- The running surface of a warehouse robot's drive wheel; it gives grip and quiet running.
- Datum: wheel axis and the rim's inner face.
- Rim: ductile iron, 184 mm across, 50 wide, smooth. It can be primed.
- The axle must run 100 mm above the floor.
- Outboard, a side rail leaves 4 mm beside the rim.
- Carries up to 1.8 kN at 1.5 m/s, with up to 110 N·m of drive or brake torque.
- The robot often turns on the spot, the wheel standing 310 mm from the turning centre.
- Concrete floors, dust, some oil; 0 to 45 °C.
- 800 a year.

Rim and axle height leave 8 mm for the tread. It is TPU, which stands wear and oil better than soft rubber and doesn't mark the floor much. 800 a year pay for a simple mould.

It is injection moulded straight onto the primed rim. The torque then passes through a bond over the full 50 mm width, and there is no separate tyre that could creep round. Its side faces end flush with the rim, so the side rail stays clear.

When the robot turns on the spot, the inner and outer edges of the wheel want to roll at different speeds and scrub. The profile is therefore crowned: 200 mm across in the middle and 1 mm less at the sides. The middle takes the load first. Both edges are rounded to 3 mm, so they don't tear at floor joints.

CAD program (FreeCAD, mm):

```python
"""Tread."""

import FreeCAD as App
import Part
from FreeCAD import Vector

WHEEL_D = 200
WHEEL_W = 50
TREAD_T = 8

RIM_R = WHEEL_D / 2 - TREAD_T

crown = WHEEL_D / 2
profile = Part.makePolygon([
    Vector(RIM_R, 0, 0),
    Vector(crown - 0.5, 0, 0),
    Vector(crown, 0, WHEEL_W / 2),
    Vector(crown - 0.5, 0, WHEEL_W),
    Vector(RIM_R, 0, WHEEL_W),
    Vector(RIM_R, 0, 0),
])
tread = Part.Face(profile).revolve(Vector(0, 0, 0), Vector(0, 0, 1), 360)

shoulders = [
    e for e in tread.Edges
    if isinstance(e.Curve, Part.Circle) and abs(e.Curve.Radius - (crown - 0.5)) < 1e-4
]
result = tread.makeFillet(3, shoulders)
Part.show(result)
```
